Two small ball bearings carry the thrust of a lead screw in an end block. They need holding in from the open side, and the same part has to stop a slider at one end of its travel. The datum is the screw's axis, with y sideways and z up.

- Bearings: 13 mm outside diameter, standing 0.3 mm out of the block. Only the outer ring may be pressed; the inner ring is 7.6 mm across.
- Screw: 8 mm, turning freely through the part.
- Block: M3 threads at y = −8.5, z = −3.5 and y = 8.5, z = 3.5.
- Slider: its foot arrives square on, between z = −12.5 and −7. The stop face must lie 2 mm beyond the bearings' face.
- Force: 195 N, from the screw or from the slider.
- Dew. 50 a year.

A flat plate does both jobs, so I cut it by laser from stainless 304 sheet. The required stop face sets the thickness at 2 mm, and the sheet needs no further machining.

The 10 mm bore lies between two limits. It clears the turning 8 mm screw by 1 mm all round, and leaves a 1.5 mm wide band pressing on the bearing's outer ring. Since the bearings stand 0.3 mm proud, the two M3 screws clamp them before the plate can touch the block.

The outline is 23.5 × 18 mm and isn't centred on the screw. Above the axis it ends at 7 mm, just past the bearings' 6.5 mm radius. Below, it reaches down to −11 mm, so the slider's foot meets it over a 4 mm high strip. The screw heads stay above the foot.

CAD program (build123d, mm):

```python
"""Bearing retainer, drawn flat: x here is the brief's y, and y here is its z.

The origin is on the screw's axis. z = 0 is the face against the bearings, and z = 2 is the stop face.
"""

from build123d import *

CLEARANCE = {3: 3.4, 4: 4.5, 5: 5.5, 6: 6.6}
RETAINER_T = 2
RETAINER_W = 23.5
RETAINER_H = 18
RETAINER_TOP = 7
RETAINER_R = 3
RETAINER_BORE = 10
RETAINER_HOLES = ((-8.5, -3.5), (8.5, 3.5))


def retainer_outline():
    with BuildSketch() as sketch:
        with Locations((0, RETAINER_TOP)):
            RectangleRounded(RETAINER_W, RETAINER_H, RETAINER_R, align=(Align.CENTER, Align.MAX))
    return sketch.sketch


with BuildPart() as part:
    with BuildSketch():
        add(retainer_outline())
        Circle(RETAINER_BORE / 2, mode=Mode.SUBTRACT)
        with Locations(*RETAINER_HOLES):
            Circle(CLEARANCE[3] / 2, mode=Mode.SUBTRACT)
    extrude(amount=RETAINER_T)

result = part.part
```
